Wanted: a rainproof cover for a 2.4 GHz receiver board on an outdoor machine. The signal has to pass through it.

Datum: the centre of the flat base it stands on, z up.

- Base: 96 wide; M3 × 8 countersunk screws come up through its 3 mm at (±42, ±56).
- Seal: self-adhesive foam, 5 wide and 2 thick, lies on the base. Round each screw it widens to 12 square, with a hole of 7.2 in the middle. It should be squeezed by about a third, however hard the screws are tightened.
- Board: 72 × 100, top face at z = 8.6. Sockets near y = 40 need about 20 above it for plugs and bending cables.
- Three cables leave toward +y, through grommets for holes of 8 in a wall of 2 to 3.
- Tape is wound tightly over the top.
- The cover is opened now and then for service.

Yearly need: 150.

Metal would block the radio, so the cover is plastic: PA12, printed from nylon powder, since 150 a year don't pay for a mould.

It measures 96 × 124 × 35 with walls of 2.5, which suit the grommets. Inside, 32.5 of height leaves almost 24 above the board.

Four corner posts, 10 square and grown into the walls, hold melted-in M3 inserts, so the thread survives repeated opening. The posts begin just beyond the board's ends.

The seal is set by shape. The rim is cut back 1.3, and only a foot of 7 diameter under each post reaches the base. When the feet land, the 2 mm foam is at 1.3, squeezed by a third, and more torque changes nothing.

The three 8 mm holes sit at z = 25, so the cables can bend over from their sockets. The top edge is rounded by 1.5 where the tape runs over it.

CAD program (OpenSCAD, mm):

```openscad
// Receiver cover.

$fn = 96;

RECEIVER = [96, 124, 35];
RECEIVER_WALL = 2.5;
RECEIVER_POSTS = [42, 56];
RECEIVER_PORTS = [-16, 0, 16];
PORT_Z = 25;
PORT_D = 8;
RECEIVER_SHUT = 1.3;
RECEIVER_FOOT = 7;

CORNER_R = 3;
TOP_R = 1.5;
POST = 10;
POST_R = 3;
eps = 0.01;

width = RECEIVER[0];
length = RECEIVER[1];
height = RECEIVER[2];

module disc(d, z0, z1) {
    translate([0, 0, z0]) cylinder(d = d, h = z1 - z0);
}

module corners(a, b) {
    for (i = [-1, 1], j = [-1, 1])
        translate([i * a, j * b]) children();
}

// Upright corner of the cover, with its top edge rounded
module corner_post() {
    rotate_extrude()
        polygon(concat(
            [[0, RECEIVER_SHUT], [CORNER_R, RECEIVER_SHUT]],
            [for (a = [0 : 3.75 : 90])
                [CORNER_R - TOP_R + TOP_R * cos(a), height - TOP_R + TOP_R * sin(a)]],
            [[0, height]]
        ));
}

module body() {
    hull()
        corners(width / 2 - CORNER_R, length / 2 - CORNER_R)
            corner_post();
}

module cavity() {
    translate([0, 0, RECEIVER_SHUT - eps])
        linear_extrude(height - RECEIVER_WALL - RECEIVER_SHUT + eps)
            difference() {
                square([width - 2 * RECEIVER_WALL, length - 2 * RECEIVER_WALL], center = true);
                corners(RECEIVER_POSTS[0], RECEIVER_POSTS[1])
                    offset(r = POST_R) square(POST - 2 * POST_R, center = true);
            }
}

difference() {
    union() {
        difference() {
            body();
            cavity();
        }
        corners(RECEIVER_POSTS[0], RECEIVER_POSTS[1])
            disc(RECEIVER_FOOT, 0, RECEIVER_SHUT + eps);
    }
    corners(RECEIVER_POSTS[0], RECEIVER_POSTS[1]) {
        disc(4, -eps, 9);
        disc(6, height - 0.5, height + eps);
    }
    for (x = RECEIVER_PORTS)
        translate([x, length / 2, PORT_Z])
            rotate([-90, 0, 0])
                disc(PORT_D, -RECEIVER_WALL - eps, eps);
}
```
